- Each of two axles carries a pair of wheels of a welding carriage; a chain links them, and a worm wheel drives one.
- Datum: middle of the axle, y along it, mm.
- Bearings 10 x 30 x 9 with inner faces at y ±49.9; each inner ring rests on a loose support ring, 10 x 16 x 1.2.
- Sprocket, bore 12, with a 2.5 mm cross pin at y -36.5.
- Worm wheel, bore 12, with a 4 mm dowel at y -19.5, on the driven axle only. Its gearbox rides beside it on two 12 mm plain bushes.
- Wheel hubs, bore 10, from y ±63 to ±73; a loose spacer, 10.1 x 15 x 4.1, between each hub and its bearing; keys 3 x 3 x 8 at ±68; spring washer and M10 nut out to ±83.6.
- Torque 6.5 N m peak; up to 310 N on one wheel, at y ±73.
- 3,000 a year.

From bearing to bearing the axle bends with 310 N × 18.6 mm = 5.8 N m. The 4 mm cross hole is the weakest section, at about 79 MPa; the full torque adds 27 MPa of shear there. C45 carries that without hardening.

The middle is 11.96 mm thick, so it runs in the 12 mm bushes and still slides through sprocket and worm wheel. The step down to 10 mm is too low to support a bearing's inner ring, so it stops at y ±48.7 and leaves 1.2 mm for the support ring. The ends run out to ±85, just past the nuts.

Both axles get both pin holes. One spare hole costs less than a second part number, and the axles can't be mixed up at assembly. Each half is turned from a collet against the tailstock. Keyseats, 1.8 mm deep, and pin holes follow, and the seats are ground between centres so that both ends run true.

Each end has a 2 mm centre hole, without which neither the tailstock nor the grinder's centres could hold it. The corner at y ±48.7 has an undercut in the 10 mm seat, 0.1 mm deep and 1 mm wide, with a radius of 0.1 mm at most: an ordinary 0.2 mm corner radius can hold each support ring up to 0.2 mm off the step, as much as the bearings' whole end play. The undercut lies beneath the ring and bends at 62 MPa, still less than the cross hole.

CAD program (CadQuery, mm):

```python
"""Axle, turned about z, which is the brief's y. Both axles are alike and have both pin holes."""

import cadquery as cq

SIDES = (-1, 1)
CHAIN_Y = -43.5
SPROCKET_PIN = 7
AXLE_D, JOURNAL_D, BEARING_Y, AXLE_END = 12, 10, 49.9, 85  # the bearings leave 0.2 of end play
SUPPORT_T, SHOULDER_EDGE = 1.2, 0.1  # a hardened support ring, DIN 988, gives each 6200 bearing its 16 mm abutment
AXLE_SHOULDER = BEARING_Y - SUPPORT_T
UNDERCUT = (0.1, 1)  # depth, which is also the corner's radius, and width: the support ring lies flat on the step
CENTRE_HOLE = [(2.125, 0), (1, -1.95), (1, -4.4), (0, -5)]  # 2 mm, with a 60 degree seat
WHEEL_KEY, KEY_Y, KEY_SEAT = (3, 8), 68, 1.8  # DIN 6885 key 3 x 3 x 8
RUNNING, PRESS = 0.04, 0.02  # what a shaft lacks in a plain bearing, and a reamed hole round a hardened pin
WORM_Y = -10
WHEEL_PIN = 9.5
PULL_PIN = 4

r, j = (AXLE_D - RUNNING) / 2, JOURNAL_D / 2
deep, wide = UNDERCUT
size, length = WHEEL_KEY

half = (
    cq.Workplane("XZ")
    .moveTo(0, 0)
    .lineTo(r, 0)
    .lineTo(r, AXLE_SHOULDER - SHOULDER_EDGE)
    .lineTo(r - SHOULDER_EDGE, AXLE_SHOULDER)
    .lineTo(j, AXLE_SHOULDER)
    .tangentArcPoint((-deep, deep))
    .lineTo(j - deep, AXLE_SHOULDER + wide - 4 * deep)
    .lineTo(j, AXLE_SHOULDER + wide)
    .lineTo(j, AXLE_END - 1)
    .lineTo(j - 1, AXLE_END)
    .polyline([(q, AXLE_END + z) for q, z in CENTRE_HOLE], includeCurrent=True)
    .close()
    .revolve(360, (0, 0), (0, 1))
)
axle = half.mirror("XY", union=True)

keyways = (
    cq.Workplane("YZ", origin=(j - KEY_SEAT, 0, 0))
    .pushPoints([(0, s * KEY_Y) for s in SIDES])
    .slot2D(length, size, 90)
    .extrude(2 * KEY_SEAT)
)
sprocket_pin = (
    cq.Workplane("YZ")
    .center(0, CHAIN_Y + SPROCKET_PIN)
    .circle(2.5 / 2)
    .extrude(AXLE_D, both=True)
)
wheel_pin = (
    cq.Workplane("YZ")
    .center(0, WORM_Y - WHEEL_PIN)
    .circle((PULL_PIN - PRESS) / 2)
    .extrude(AXLE_D, both=True)
)

result = axle.cut(keyways).cut(sprocket_pin).cut(wheel_pin)
```
